An owner changes a blade fuse through a slot in a steel case without seeing the terminals behind it. This part must square the fuse, bring its blades to the terminals, stop it at the right depth and keep live metal away from the case.

Positions from the fuse body's inner face (x 0, outward positive), the fuse's middle (y 0) and the board's top (z 0):
- Fuse body 12.3 long, 19.1 wide, 5.1 thick, centred at z 4.2.
- Blades 6.5 long, 5.2 x 0.65, at y ±4.65, pointing to minus x.
- Terminals begin at x -2.9.
- The case's inner face is at x 8.3.
- The 1.6 mm board ends at x 2.8. It has 2.3 mm locating holes at x -0.8, y -9.6 and 0, and a hole for a 2.9 x 8 tapping screw from below at x -1.2, y 13.6.
- The fuse is pushed in with about 20 N.

20,000 a year; flame-retardant.

Insulation, small openings and a screw thread in one piece point to a moulding. Glass-filled PBT of grade V0 gives the stiffness and the flame rating.

The sleeve is 19.5 x 5.5, so even a fuse of full size along its whole body has 0.2 mm of play on each side. It is 7.5 mm long and ends 0.8 mm short of the case, with a flared mouth.

Behind it, a funnel for each blade narrows over 2.1 mm to a slot of 5.7 x 1.1. A blade then has under 0.3 mm of play when it meets its terminal. The fuse's body stops on the wall left between and beside the funnels. That wall ends at x -2.6, which leaves the terminals 0.3 mm.

Two 2 mm pegs locate the guide on the board. A 6.4 mm boss beside the sleeve takes the tapping screw in a 2.3 mm pilot hole. Everything inside opens toward the case, so one side core forms sleeve, funnels and slots. The outer walls have half a degree of draft.

The model, in CadQuery:

```python
"""Fuse guide. Leads the blades into the terminals, stops the fuse's body, and keeps both from the steel."""

import math

import cadquery as cq

FUSE_Z = 10.8
BOARD_Z, BOARD_T = 5, 1.6
DECK = BOARD_Z + BOARD_T
PILOT = 2.3
BLADE_PITCH = 9.3
FUSE_H = FUSE_Z - DECK
SLEEVE, SLEEVE_L, SLEEVE_W, SLEEVE_LEAD = (19.5, 5.5), 7.5, 22.4, 0.6
FUNNEL_W, FUNNEL_L, BLADE_SLOT, FUNNEL_WALL = 8.3, 2.1, (5.7, 1.1), 2.6
SLEEVE_FOOT, SLEEVE_BOSS = (-1.2, 13.6), 6.4
SLEEVE_PEGS = [(-0.8, y) for y in (-9.6, 0)], 2
DRAFT = 1


def fuse_way(out):
    """The room in the fuse guide, from x = out inward: a sleeve for the fuse's body, then a funnel and a slot for each blade."""
    def across(x, y=0):
        return cq.Workplane("YZ", origin=(x, y, FUSE_H))

    straight = SLEEVE_L - SLEEVE_LEAD
    growth = 2 * straight * math.tan(math.radians(DRAFT / 2))
    inner = [size + growth for size in SLEEVE]
    mouth = [size + 2 * SLEEVE_LEAD for size in inner]

    room = (
        across(0).rect(*SLEEVE)
        .workplane(offset=straight).rect(*inner)
        .workplane(offset=SLEEVE_LEAD).rect(*mouth)
        .workplane(offset=out - SLEEVE_L).rect(*mouth)
        .loft(ruled=True)
    )
    for y in (-BLADE_PITCH / 2, BLADE_PITCH / 2):
        funnel = (
            across(0, y).rect(FUNNEL_W, SLEEVE[1])
            .workplane(offset=-FUNNEL_L).rect(*BLADE_SLOT)
            .loft(ruled=True)
        )
        slot = across(-FUNNEL_L, y).rect(*BLADE_SLOT).extrude(FUNNEL_L - FUNNEL_WALL)
        room = room.union(funnel).union(slot)
    return room


body = (
    cq.Workplane("XY")
    .moveTo((SLEEVE_L - FUNNEL_WALL) / 2, 0)
    .rect(FUNNEL_WALL + SLEEVE_L, SLEEVE_W)
    .extrude(2 * FUSE_H, taper=DRAFT / 2)
)
boss = (
    cq.Workplane("XY")
    .moveTo(*SLEEVE_FOOT)
    .circle(SLEEVE_BOSS / 2)
    .extrude(2 * FUSE_H, taper=DRAFT / 2)
)
pegs = (
    cq.Workplane("XY")
    .pushPoints(SLEEVE_PEGS[0])
    .circle(SLEEVE_PEGS[1] / 2)
    .extrude(-BOARD_T)
)
guide = (
    body.union(boss)
    .faces(">Z").workplane(origin=(0, 0, 0))
    .pushPoints([SLEEVE_FOOT])
    .hole(PILOT)
    .union(pegs)
    .faces("<Z").edges().chamfer(0.3)
    .cut(fuse_way(SLEEVE_L + 1))
)

result = guide
```
